Putty is poured through a hole in a robot's roof into a container below. What's missing is the collar between them, which keeps spills out of the machine.

Datum: the container's lid, top face, on the vertical axis of the roof's hole. The lid is 2 mm stainless sheet, and its opening can be cut to suit you. The roof's hole is 220 mm across, and the roof's underside is 121.5 mm above the lid. The container, collar included, slides out horizontally under the roof once the hatch is off, so the two must not touch. A pump motor on the lid passes 120 mm from the axis.

No load but a leaning bucket. It is washed with water and scraped. 60 a year.

Whatever falls through the roof's hole should land inside, so the collar has to be a little wider than 220 mm. I take a bore of 226 mm, 3 mm more all round. With a 1.5 mm wall the outside radius is 114.5 mm, which passes the pump motor by 5.5 mm.

The height is 119.5 mm. That leaves 2 mm under the roof: enough to slide the container out, and too little for much to splash through.

The material is stainless 304, since it is wet every day and is welded to a stainless lid. A strip is laser-cut, rolled and seam welded into a plain ring. It needs no flange: its lower edge stands on the lid, round an opening of the same 226 mm, so putty finds no ledge inside to dry on.

The model, in OpenSCAD:

```openscad
// Barrel neck.

$fn = 360;

SKIN = 1.5;
BELLY_Z = 400;
PLATE_T = 10;
TUBE_H = 60;
TUBE_Z = BELLY_Z + PLATE_T;
FRAME_Z = TUBE_Z + TUBE_H + PLATE_T;
BAY_TOP = 1528;
SHELF_H = 330;
BARREL_H = 590;
BARREL_T = 1.5;
LID_T = 2;
NECK_D = 226;
SLIDE_T = 3;

BARREL_Z = FRAME_Z + SHELF_H;
LID_Z = BARREL_Z + SLIDE_T + BARREL_H + LID_T;
NECK_H = BAY_TOP - SKIN - 2 - LID_Z;
bore = NECK_D;
d = NECK_D + 2 * BARREL_T;
h = NECK_H;
eps = 0.01;

module annulus(bore, d, z0, z1) {
    translate([0, 0, z0])
        difference() {
            cylinder(d = d, h = z1 - z0);
            translate([0, 0, -eps])
                cylinder(d = bore, h = z1 - z0 + 2 * eps);
        }
}

annulus(bore, d, 0, h);
```
